By turning this piece the wearer of a back support lengthens a Bowden sheath by up to 15 mm and so tightens a spring. It works in an M8 × 1.25 nut, 12 mm long, whose upper face is the datum; a guard's top lies 2.2 mm above that face with an 8.6 mm hole, and a hand knob, 24 mm across and 22 mm high with a 9 mm bore, comes down to the guard at the lowest setting. A 6 mm sheath enters from above and thrusts with up to 1 kN, its 2.5 mm rope runs on downward and is threaded blind from the top, the travel must end before the screw leaves the nut, and sweat and dust are normal; yearly need is 600.

The screw has to be hollow, take 1 kN and resist sweat, so I turn it from 303 stainless and drill it from both ends. It is 90 mm long.

The sheath slides into a 6.2 mm socket, 54 mm deep, which also guides it where it leaves the knob. It bears on a step down to a 3.6 mm rope hole: 1,000 N on 18 mm² is 55 MPa. The step lies above the thread, so the threaded part keeps its thick wall; its 6.4 mm core carries about 45 MPa. The hole's lower mouth flares to 5 mm, to spare the rope.

The knob is pressed on a 9 mm seat that is oversize only over its last 8 mm, so it starts easily. Below the thread a groove takes a clip, which meets the nut's underside after 15 mm of rise. Over 10 mm of thread is still engaged there.

Three 11 mm collars stand above the knob.

The model, in FreeCAD:

```python
"""Adjuster. A hollow M8 screw in which the sheath ends; z = 0 is the underside of its knob."""

import FreeCAD as App
import Part
from FreeCAD import Vector

ADJUSTER_RANGE = (-2, 13)
SLIP = 0.1
NUT_LENGTH = 12
NUT_PLAY = 0.2
WALL = 2
TOWER_TOP = 136
KNOB_H = 22
ADJUSTER_D = 8
ADJUSTER_TOP = 58
ADJUSTER_COLLAR = (11, 4)
COLLARS = 3
ADJUSTER_THREAD, ADJUSTER_TIP, ADJUSTER_CORE, ADJUSTER_RELIEF, ADJUSTER_LEAD = 28, 4, 6.4, 2.5, 0.7
KNOB_SEAT_D, KNOB_PRESS, KNOB_LAND, KNOB_LEAD = 9, 0.04, 8, 0.4
SOCKET_D, SOCKET_DEPTH, ROPE_HOLE, ROPE_FLARE = 6.2, 54, 3.6, 5  # only the rope's plain end is threaded through these
CLIP_GROOVE_W = 0.8
CLIP_GROOVES = {5: 4, 6.4: 5, 8: 6}

KNOB_AT = TOWER_TOP - ADJUSTER_RANGE[0]
NUT_AT = TOWER_TOP - WALL - NUT_PLAY - NUT_LENGTH / 2
ADJUSTER_CLIP_Z = NUT_AT - NUT_LENGTH / 2 - KNOB_AT - ADJUSTER_RANGE[1]
COLLAR_PITCH = (ADJUSTER_TOP - KNOB_H - ADJUSTER_COLLAR[1]) / (COLLARS - 1)
ADJUSTER_END = -ADJUSTER_THREAD - ADJUSTER_TIP

# half section as (diameter, z), from the tip up the outside
profile = [
    (ROPE_FLARE, ADJUSTER_END),
    (ADJUSTER_CORE, ADJUSTER_END),
    # clip groove
    (ADJUSTER_CORE, ADJUSTER_CLIP_Z - CLIP_GROOVE_W),
    (CLIP_GROOVES[ADJUSTER_CORE], ADJUSTER_CLIP_Z - CLIP_GROOVE_W),
    (CLIP_GROOVES[ADJUSTER_CORE], ADJUSTER_CLIP_Z),
    (ADJUSTER_CORE, ADJUSTER_CLIP_Z),
    # thread and relief
    (ADJUSTER_CORE, -ADJUSTER_THREAD),
    (ADJUSTER_D - 2 * ADJUSTER_LEAD, -ADJUSTER_THREAD),
    (ADJUSTER_D, -ADJUSTER_THREAD + ADJUSTER_LEAD),
    (ADJUSTER_D, -ADJUSTER_RELIEF),
    (ADJUSTER_CORE, -ADJUSTER_RELIEF),
    (ADJUSTER_CORE, 0),
    # knob seat
    (KNOB_SEAT_D - SLIP - 2 * KNOB_LEAD, 0),
    (KNOB_SEAT_D - SLIP, KNOB_LEAD),
    (KNOB_SEAT_D - SLIP, KNOB_H - KNOB_LAND),
    (KNOB_SEAT_D + KNOB_PRESS, KNOB_H - KNOB_LAND),
    (KNOB_SEAT_D + KNOB_PRESS, KNOB_H),
]
# collars, the top one with a lead
for k in range(COLLARS - 1):
    z = KNOB_H + k * COLLAR_PITCH
    profile += [
        (ADJUSTER_COLLAR[0], z),
        (ADJUSTER_COLLAR[0], z + ADJUSTER_COLLAR[1]),
        (ADJUSTER_D, z + ADJUSTER_COLLAR[1]),
        (ADJUSTER_D, z + COLLAR_PITCH),
    ]
profile += [
    (ADJUSTER_COLLAR[0], ADJUSTER_TOP - ADJUSTER_COLLAR[1]),
    (ADJUSTER_COLLAR[0], ADJUSTER_TOP - KNOB_LEAD),
    (ADJUSTER_COLLAR[0] - 2 * KNOB_LEAD, ADJUSTER_TOP),
    # socket, rope hole and its flare
    (SOCKET_D, ADJUSTER_TOP),
    (SOCKET_D, ADJUSTER_TOP - SOCKET_DEPTH),
    (ROPE_HOLE, ADJUSTER_TOP - SOCKET_DEPTH),
    (ROPE_HOLE, ADJUSTER_END + (ROPE_FLARE - ROPE_HOLE) / 2),
]

points = [Vector(d / 2, 0, z) for d, z in profile]
section = Part.Face(Part.makePolygon(points + [points[0]]))
adjuster = section.revolve(Vector(0, 0, 0), Vector(0, 0, 1), 360)

result = adjuster
Part.show(result)
```
